Something has to hold a motor's front bearing in its seat from behind. The bearing is 47 mm outside, and its outer ring stands 0.08 to 0.2 mm proud of the bracket's rear face, which is the datum. The inner ring, 28.6 across, turns and must stay free, as must the shields beside it.

The bracket has three M3 threads on a 54.4 circle, 120° apart, inside a spigot of 67 bore. Potted coils begin 2.7 behind the datum; at each screw they have a hollow 7 across that gives another 1.3. The screws are M3 x 8 with button heads, 5.7 across and 1.65 high.

An inward push on the shaft, 147 N at most, ends up on this part. The outer ring must also not turn in its seat. Dry, warm interior; 30,000 a year.

With 2.7 mm to the coils, a flat ring fits with room to spare. At 1.5 thick on a bearing 0.2 proud, it ends 1.0 short of them. The screw heads reach 3.35 and lie in the hollows, which are 4.0 deep.

The bore is 42, so the ring covers the outer 2.5 mm of the bearing's outer ring and stays well clear of the shields and the inner ring. The 64 outside leaves 1.5 all round in the spigot, and 3.1 of metal beyond each 3.4 screw hole.

It needs no step. The bearing stands proud, so the screws bend the flat ring down onto it, and that spring clamps the outer ring at every width within tolerance. This needs a ductile, stiff sheet: DC01 steel, stamped, deburred by tumbling and zinc-plated. The screw holes are punched first and pilot the strip for bore and rim.

The part in FreeCAD (millimetres):

```python
"""Bearing keeper."""

from math import cos, radians, sin

import FreeCAD as App
import Part
from FreeCAD import Vector

M3_CLEAR = 3.4
KEEPER_D, KEEPER_BORE, KEEPER_T, KEEPER_CIRCLE, KEEPER_ANGLE = 64, 42, 1.5, 27.2, 75  # each screw's head lies between two coils


def polar(r, angle):
    return r * cos(radians(angle)), r * sin(radians(angle))


def around(r, count, start):
    return [polar(r, start + k * 360 / count) for k in range(count)]


KEEPER_SCREWS = around(KEEPER_CIRCLE, 3, KEEPER_ANGLE)


def make_bearing_keeper():
    """Ring that clamps the front bearing's outer ring against its shoulder with over 1 kN; the screws spring it down by the nip, and it is drawn flat"""
    ring = Part.makeCylinder(KEEPER_D / 2, KEEPER_T)
    holes = [Part.makeCylinder(KEEPER_BORE / 2, KEEPER_T)]
    for x, y in KEEPER_SCREWS:
        holes.append(Part.makeCylinder(M3_CLEAR / 2, KEEPER_T, Vector(x, y, 0)))
    return ring.cut(holes)


result = make_bearing_keeper()
Part.show(result)
```
